- Carries four flat contacts from the board to two stacked module cards. Twenty per cage: 4,000,000 a year.
- Datum: x from the cage's rear, z from its top; board at z 25.5.
- Contacts are 0.2 thick with traces 0.3 wide. Tails leave at z 25.5, x 2.2, 5.2, 8.2 and 11.2; legs rise at x 2.95, 5.95, 8.95 and 11.95. Beams leave forwards at z 5.4, 7.5, 17.7 and 19.8 and must be free from x 13.0.
- Wafers stand side by side at a pitch of 0.8, this one (A) in turn with wafer B. B's traces run beside A's and pair with them; its tails stand 1.5 further forward, its keys and their windows 1.4 nearer the board.
- The housing's pocket has its floor at z 1.4 to 1.5 and its front wall at x 13.75 to 14.6. That wall has windows 0.96 high and 0.82 wide at z 2.2, 11.9 and 21.6.
- A sheet cover closes the rear at x 0.25.
- The tails are pressed into the board; cards push the beams backwards as they enter.
- -40 to +85 C, V-0, no soldering.

The pitch sets the thickness at 0.8, which leaves 0.3 of resin on each side of a 0.2 contact. The wafer is PBT-GF30 V0, moulded over all four contacts at once, so their spacing comes from the mould. Such thin skins need a filling trial.

The melt would push the long traces aside. Mould pins hold them at most 5 apart and leave holes of 1.0.

Three keys, 1.0 high with chamfered tips, press into the 0.96 windows and hold the wafer by friction. Its edge farthest from the board follows the pocket's floor, which takes the press force of the tails. A heel reaches back to x 0.3, where the rear cover stops it if a card pushes; nearer the board the edge is set back to x 1.15.

Two notches at the front free the beams from x 13.0, so each bends from a defined root.

CAD program (CadQuery, mm):

```python
"""Wafer A."""

from math import ceil, radians, tan
import cadquery as cq

T = 0.25  # sheet
HEIGHT = 25.2
PORT_H = 8.95
MID = HEIGHT / 2
BELLY = MID - T - PORT_H  # from mid-height to the belly side of a port
FLOOR_REAR = 14.6
COLLAR_T = 0.05
DRAFT = 0.5
BACK, FACE = T + 0.05, FLOOR_REAR
SOLE = HEIGHT + COLLAR_T + T  # the board's face
HOUSING_WALL = 1.2
CARD = BELLY + 2.75  # from mid-height to the middle of a module's card
CHAMBER_H = 2.95
WAFER_T = 0.8
WAFER_REAR, WAFER_FRONT = 1.15, 13.75
POCKET_Z = BACK + HOUSING_WALL
WAFER_KEYS = [MID + level - 0.7 for level in (-9.7, 0, 9.7)]  # a wafer of the wrong kind stands proud
WAFER_KEY_H = 1.0
PINCH_D, PINCH_STEP = 1.0, 5  # holes of the mould's pins that hold the traces against the melt
CONTACT_T, TRACE = 0.2, 0.3  # neighbouring traces make a pair of about 100 ohms
BEAM_ROOT, BEAM_Z, BEAM_W, ANCHOR = 13.0, 1.05, 0.66, 1.1
ROWS = [(MID + port * CARD, side) for port in (-1, 1) for side in (-1, 1)]  # card height, and the side that the beam lies on
TAIL_X, TAIL_STEP, LEG_Z = 2.2, 1.5, SOLE - 2.5


def section(points, radii, t=TRACE):
    """A flat trace, from the corners of its middle line and the inside radii of its bends."""
    points = [cq.Vector(*p) for p in points]
    normals = [cq.Vector(0, 0, 1).cross(b - a).normalized() for a, b in zip(points, points[1:])]
    mitres = [(a + b) * (t / 2 / (1 + a.dot(b))) for a, b in zip(normals[:1] + normals, normals + normals[-1:])]
    left = [p + m for p, m in zip(points, mitres)]
    right = [p - m for p, m in zip(points, mitres)]
    body = (
        cq.Workplane("XZ")
        .polyline([(p.x, p.y) for p in left + right[::-1]])
        .close()
        .extrude(CONTACT_T / 2, both=True)
    )
    for i, r in enumerate(radii, 1):
        inside, outside = (left, right) if normals[i - 1].cross(normals[i]).z > 0 else (right, left)
        for corner, radius in ((inside[i], r), (outside[i], r + t)):
            nearest = cq.selectors.NearestToPointSelector((corner.x, 0, corner.y))
            body = body.edges("|Y").edges(nearest).fillet(radius)
    return body


def tail_x(kind, row):
    return TAIL_X + (2 * row + kind) * TAIL_STEP


def route(row):
    """A trace's corners and inside radius. Both kinds run side by side, so that the two of a pair are equally long."""
    card, side = ROWS[row]
    leg, z = tail_x(0.5, row), card + side * BEAM_Z
    return [(leg, LEG_Z), (leg, z), (BEAM_ROOT, z)], min(3, max(TRACE, BEAM_ROOT - ANCHOR - leg - TRACE))


def make_contact(row):
    """The part of a contact that lies in the wafer."""
    corners, radius = route(row)
    x, (leg, z) = tail_x(0, row), corners[1]
    trace = section(
        [(x, SOLE), (x, SOLE - 0.9), (leg, SOLE - 2), (leg, z), (BEAM_ROOT, z)],
        [TRACE, TRACE, radius],
    )
    root = (
        cq.Workplane("XZ", origin=(0, 0, z))
        .polyline([
            (BEAM_ROOT - ANCHOR, -TRACE / 2),
            (BEAM_ROOT - 0.7, -BEAM_W / 2),
            (WAFER_FRONT, -BEAM_W / 2),
            (WAFER_FRONT, BEAM_W / 2),
            (BEAM_ROOT - 0.7, BEAM_W / 2),
            (BEAM_ROOT - ANCHOR, TRACE / 2),
        ])
        .close()
        .extrude(CONTACT_T / 2, both=True)
    )
    return trace.union(root)


def pinches():
    """Places along the four traces, evenly spread, where the mould holds them."""
    places = []
    for row in range(len(ROWS)):
        (start, (leg, z), end), radius = route(row)
        r = radius + TRACE / 2
        line = (
            cq.Workplane("XZ")
            .moveTo(*start)
            .lineTo(leg, z + r)
            .tangentArcPoint((leg + r, z), relative=False)
            .lineTo(*end)
            .wire()
            .val()
        )
        n = ceil(line.Length() / PINCH_STEP)
        places += [line.positionAt(i / n) for i in range(n)]
    return [(p.x, p.z) for p in places]


low = POCKET_Z - (WAFER_FRONT - BACK) * tan(radians(DRAFT))
tip, h = FACE - WAFER_FRONT - 0.05, WAFER_KEY_H / 2

# its heel bears on the rear cover, its keys are pressed into the housing's face
wafer = (
    cq.Workplane("XZ")
    .polyline([
        (BACK, low),
        (WAFER_FRONT, POCKET_Z),
        (WAFER_FRONT, SOLE),
        (WAFER_REAR, SOLE),
        (WAFER_REAR, MID),
        (BACK, MID - 1.6),
    ])
    .close()
    .extrude(WAFER_T / 2, both=True)
)
for z in WAFER_KEYS:
    key = (
        cq.Workplane("XZ", origin=(WAFER_FRONT, 0, z))
        .polyline([(0, -h), (tip - 0.2, -h), (tip, 0.15 - h), (tip, h - 0.15), (tip - 0.2, h), (0, h)])
        .close()
        .extrude(WAFER_T / 2, both=True)
    )
    wafer = wafer.union(key)

chambers = (
    cq.Workplane("XZ")
    .pushPoints([((BEAM_ROOT + WAFER_FRONT) / 2, MID + port * CARD) for port in (-1, 1)])
    .rect(WAFER_FRONT - BEAM_ROOT, CHAMBER_H)
    .extrude(WAFER_T, both=True)
)
holes = cq.Workplane("XZ").pushPoints(pinches()).circle(PINCH_D / 2).extrude(WAFER_T, both=True)
wafer = wafer.cut(chambers).cut(holes)

for row in range(len(ROWS)):
    wafer = wafer.cut(make_contact(row))

result = wafer
```
